This part joins a moulded plastic hub, which carries a centrifuge rotor at 7000 rpm, to the motor's shaft, and passes 0.3 N m when the motor brakes. Measured upward from the hub's foot, the 4 mm shaft ends at 13.2 mm and has a flat, 1.5 mm from its axis, that starts at −6.3 mm, while the motor's top face lies at −9.3 mm. The hub is moulded round the part as a post 10.5 mm across and 15.6 mm high, which needs at least 1.5 mm of plastic at the sides and 2 mm on top; 10,000 a year go through a line with hand tools and no balancing machine, so the part must run true as made.

A set screw on the shaft's flat can be fitted with a hex key, but it needs a metal thread, because plastic would creep under its pressure. Free-cutting brass takes that thread and turns quickly.

Bore, stem and knurl are made in one chucking, so the hub is moulded round a surface that runs true to the shaft. The stem is 7 mm across its crests, which leaves 1.75 mm of plastic at the sides, and 13.2 mm long, so it holds the shaft right to its end. A smooth stem would have to pass 300 N mm / 3.5 mm = 86 N by friction alone, and that grip fades as the plastic creeps. A straight knurl of 0.6 mm pitch, 0.25 mm deep, locks into the plastic instead, with little to carry: 300 N mm / (3.5 mm × 268 mm²) = 0.3 MPa. Below the knurl, a neck 1 mm high and 6.2 mm across lets the knurling wheel run out, and the plastic that fills it keeps the hub from sliding up the stem. The brass round the 4 mm bore is thinnest there, at 1.1 mm.

The collar below the hub is 13 mm across, which gives the M3 hole 4.5 mm of thread, or nine turns. A 5 mm screw on the flat then ends flush with the collar and nearly replaces the brass drilled out, so it hardly disturbs the balance. At 7 mm high, the collar stays 2.3 mm clear of the motor.

The model, in build123d:

```python
"""Hub core. z = 0 lies 10.7 mm above the hub's foot."""

import functools
import math
from build123d import *

HUB_FOOT = -10.7
CORE_D = 7
CORE_TOP = 2.5
NECK_D = 6.2  # the knurling wheel runs out here, and the plastic in it holds the hub down
NECK_H = 1
KNURL_TEETH = 36  # 0.6 mm pitch
KNURL_DEPTH = 0.25
COLLAR_D = 13
COLLAR_H = 7
SHAFT_D = 4
SET_SCREW_Z = HUB_FOOT - COLLAR_H / 2
CUT = Mode.SUBTRACT


def tan(degrees):
    return math.tan(math.radians(degrees))


def turned(*points, blend=None):
    """A profile of (r, z) or (r, z, corner radius), revolved about z. With blend, a curve round that corner closes it."""
    with BuildPart() as part:
        with BuildSketch(Plane.XZ) as profile:
            with BuildLine():
                Polyline([p[:2] for p in points], close=not blend)
                if blend:
                    Bezier(points[-1], blend, points[0])
            make_face()
            for r, z, radius in (p for p in points if len(p) == 3):
                fillet(profile.vertices().sort_by_distance((r, z, 0))[0], radius)
        revolve(axis=Axis.Z)
    return part.part


def post(x, y, z0, z1, d, draft=0):
    """A round post or hole, d across at z0, that narrows toward z1."""
    return turned((0, z0), (d / 2, z0), (d / 2 - abs(z1 - z0) * tan(draft), z1), (0, z1)).moved(Pos(x, y))


@functools.cache
def make_hub_core():
    r, low, neck = COLLAR_D / 2, HUB_FOOT - COLLAR_H, HUB_FOOT + NECK_H
    groove = KNURL_DEPTH * math.sqrt(2)  # side of a square that cuts with its corner
    with BuildPart() as core:
        add(turned((SHAFT_D / 2, low), (r, low), (r, HUB_FOOT), (NECK_D / 2, HUB_FOOT), (NECK_D / 2, neck), (CORE_D / 2, neck), (CORE_D / 2, CORE_TOP), (SHAFT_D / 2, CORE_TOP)))
        with BuildSketch(Plane.XY.offset(neck - 0.5)):  # straight knurl
            with PolarLocations(CORE_D / 2, KNURL_TEETH):
                Rectangle(groove, groove, rotation=45)
        extrude(amount=CORE_TOP - neck + 1, mode=CUT)
        add(post(0, 0, 0, r, 3).moved(Pos(0, 0, SET_SCREW_Z) * Rot(0, 90, 0)), mode=CUT)  # M3
    return core.part


result = make_hub_core()
```
